Two air lines run from a valve to a chuck on a lathe. They need a fixed point on the headstock, so that the short hoses beyond it can hold the chuck's stationary ring against a light drag of about 0.04 N m.

Each line arrives at an R1/4 push-in fitting (14 mm hexagon, 15.8 mm over corners, 5.5 mm of thread screwed in) and leaves on the opposite side by an R1/8 one (12 mm hexagon, 5 mm screwed in). Both have a 5 mm bore. The lines must stay separate. Pressure is 0.7 MPa at most.

The headstock has two M4 threads, 14 mm apart on a line parallel to the air lines, and M4 x 30 screws are supplied. Expect coolant splashes. We need 800 a year, with no money for a casting tool.

The loads are slight, so threads and spanner room set the size. I mill it from 6061-T6, which cuts fast and needs no tool of its own, and anodise it against coolant.

The lines lie 21 mm apart, which leaves 5.2 mm between the corners of the large hexagons. The block is 40 mm wide, 30 mm long and 18 mm high. Above and below the G1/4 threads that leaves (18 − 13.16) / 2 = 2.4 mm of wall.

Each line is drilled and tapped from both ends, G1/4 to 8 mm and G1/8 to 7 mm deep, and a 5 mm hole joins them, the same bore as the fittings.

The two 5 mm fixing holes stand between the lines, 14 mm apart, and keep 1.9 mm of metal to the nearest port. The M4 x 30 screws reach 12 mm into the headstock.

CAD program (build123d, mm):

```python
"""Air block. Screwed to the headstock, it anchors both air lines; the short hoses from it keep the ring from turning."""

import math
from build123d import *

BREAK = 0.3  # chamfer of holes and small edges
DRILL_ANGLE = 118
BLOCK_WIDTH, BLOCK_LENGTH, BLOCK_HEIGHT = 40, 30, 18
LINE_SPACING, FIXING_D, FIXING_AT = 21, 5, (9, -5)
LINE_D = 5
G14 = dict(d=13.16, pitch=1.337, drill=11.8, depth=8)
G18 = dict(d=9.73, pitch=0.907, drill=8.8, depth=7)


def half_section(*points):
    """The half section of a round piece, from its corners as (diameter, height)."""
    with BuildSketch(Plane.XZ) as section:
        with BuildLine():
            Polyline(*[(d / 2, z) for d, z in points], close=True)
        make_face()
    return section.sketch


def point_length(d):
    """How far a drill's point reaches beyond its full diameter."""
    return d / 2 / math.tan(math.radians(DRILL_ANGLE / 2))


def drilled_depth(thread_depth, pitch):
    """A blind thread is drilled three pitches deeper."""
    return thread_depth + 3 * pitch


def hole(*steps, mouth=0):
    """A drilled hole that goes down from z = 0 in steps of (diameter, depth), with a chamfer at its mouth."""
    first, (last, end) = steps[0][0], steps[-1]
    corners, top = [(0, 0), (first + 2 * mouth, 0)], mouth
    for d, depth in steps:
        corners += [(d, -top), (d, -depth)]
        top = depth
    with BuildPart() as tool:
        revolve(half_section(*dict.fromkeys(corners), (0, -end - point_length(last))), Axis.Z)
    return tool.part


def block_ports(side):
    """The two ports in the block's near (-1) or far (1) face, looking out."""
    return [Pos(x, side * BLOCK_LENGTH / 2, BLOCK_HEIGHT / 2) * Rot(-90 * side, 0, 0) for x in (-LINE_SPACING / 2, LINE_SPACING / 2)]


with BuildPart() as block:
    Box(BLOCK_WIDTH, BLOCK_LENGTH, BLOCK_HEIGHT, align=(Align.CENTER, Align.CENTER, Align.MIN))
    chamfer(block.edges().filter_by(Plane.XY), BREAK)
    for side, port in ((-1, G14), (1, G18)):
        with Locations(*block_ports(side)):
            add(hole((port["d"], port["depth"]), (port["drill"], drilled_depth(port["depth"], port["pitch"]))), mode=Mode.SUBTRACT)
    with Locations(*block_ports(1)):
        Hole(LINE_D / 2, BLOCK_LENGTH)
    with Locations(*[(0, y, BLOCK_HEIGHT) for y in FIXING_AT]):
        add(hole((FIXING_D, BLOCK_HEIGHT), mouth=BREAK), mode=Mode.SUBTRACT)

result = block.part
```
